A robot's base has an opening at the back, closed by a steel panel with the cable sockets. The joint between them must keep out dust and splashed water, to IP54, in halls at 0 to 40 °C where oil and grease are about.

From the centre of the panel:
- Panel: 246 x 150 mm with 8 mm corners, 6.35 mm thick, flat.
- Opening in the milled iron face: 206 x 118 mm with 14 mm corners. Sockets fill much of it, so it must stay free.
- Six M5 screws at (±114, ±66) and (14, ±66).
- The panel is taken off now and then for service.

We need 1,200 a year.

Both faces are flat and the panel is stiff, so a flat gasket does the job, and no groove has to be milled into the iron. Nitrile rubber stands the oil and grease. I take 1 mm sheet and plan on squeezing it to 0.8 mm, or by 20 percent.

The outline follows the panel and the window follows the opening, which gives a band of 16 to 20 mm. The screws pass through the band in 5.5 mm holes, so they also locate the gasket while the panel is put on. At least 4 mm of rubber stays between each hole and the window. One stroke of a steel-rule die cuts the outline, window and holes together.

The part in build123d (millimetres):

```python
"""Panel gasket."""

from build123d import *

CLEAR = {3: 3.4, 4: 4.5, 5: 5.5, 6: 6.6, 8: 9, 10: 11, 12: 13.5, 16: 17.5, 20: 22}


def corners(x, y):
    return [(x, y), (-x, y), (-x, -y), (x, -y)]


PANEL_SIZE = (246, 150)
PANEL_WINDOW = (206, 118)
PANEL_SPOTS = [*corners(114, 66), (14, 66), (14, -66)]
GASKET = 1

with BuildPart() as gasket:
    with BuildSketch():
        RectangleRounded(*PANEL_SIZE, 8)
        RectangleRounded(*PANEL_WINDOW, 14, mode=Mode.SUBTRACT)
        with Locations(*PANEL_SPOTS):
            Circle(CLEAR[5] / 2, mode=Mode.SUBTRACT)
    extrude(amount=GASKET)

result = gasket.part
```
